A pallet shuttle weighing 1,830 kg with its load runs across the racking on steel rails 50 mm wide. This part is the tread of its undriven wheels.

It sits on a steel hub rim 94 mm in diameter and 40 mm wide. The rim has two grooves, 1 mm deep, from 8 to 12 and from 28 to 32 mm, measured from the hub's back face. When this wheel bears, the axle's middle must run 60 mm above the rail. At worst four wheels carry everything, so reckon with 4.5 kN on one. Speed is 1.7 m/s, with frequent starts and stops. The halls are dusty and range from -10 to 40 °C. Quantity: 480 a year.

With the axle 60 mm above the rail and a 94 mm rim, the tread is 120 mm in diameter and 13 mm thick. The load of 4.5 kN on so small a wheel calls for a hard elastomer that wears slowly, so I choose hot-cast polyurethane of 93 Shore A.

It is cast in a mould straight onto the blasted and primed rim, and cured there. The material fills both grooves, so the tread is held against sliding sideways by its shape as well as by the bond.

The tread uses the rim's full 40 mm width, which the 50 mm rail can carry. Both outer edges are rounded to 2 mm, so that they do not start to tear at a rail joint.

CAD program (CadQuery, mm):

```python
"""Cross tyre."""

import cadquery as cq

WHEEL_W = 40
TREAD_EDGE_R = 2
RIM_GROOVES, RIM_GROOVE_DEPTH = ((8, 12), (28, 32)), 1  # key the tread, which is cast on its hub
CROSS_D = 120
CROSS_HUB_D = 94


def rim_section(d):
    r = d / 2
    floor = r - RIM_GROOVE_DEPTH
    return [(r, 0), *[corner for a, b in RIM_GROOVES for corner in ((r, a), (floor, a), (floor, b), (r, b))], (r, WHEEL_W)]


def make_tyre(d, hub):
    """Cast and cured on the blasted and primed rim."""
    return (
        cq.Workplane("XZ")
        .polyline([(d / 2, 0), (d / 2, WHEEL_W), *reversed(rim_section(hub))])
        .close()
        .revolve(360, (0, 0), (0, 1))
        .edges("%CIRCLE")
        .edges(cq.selectors.RadiusNthSelector(-1))
        .fillet(TREAD_EDGE_R)
    )


result = make_tyre(CROSS_D, CROSS_HUB_D)
```
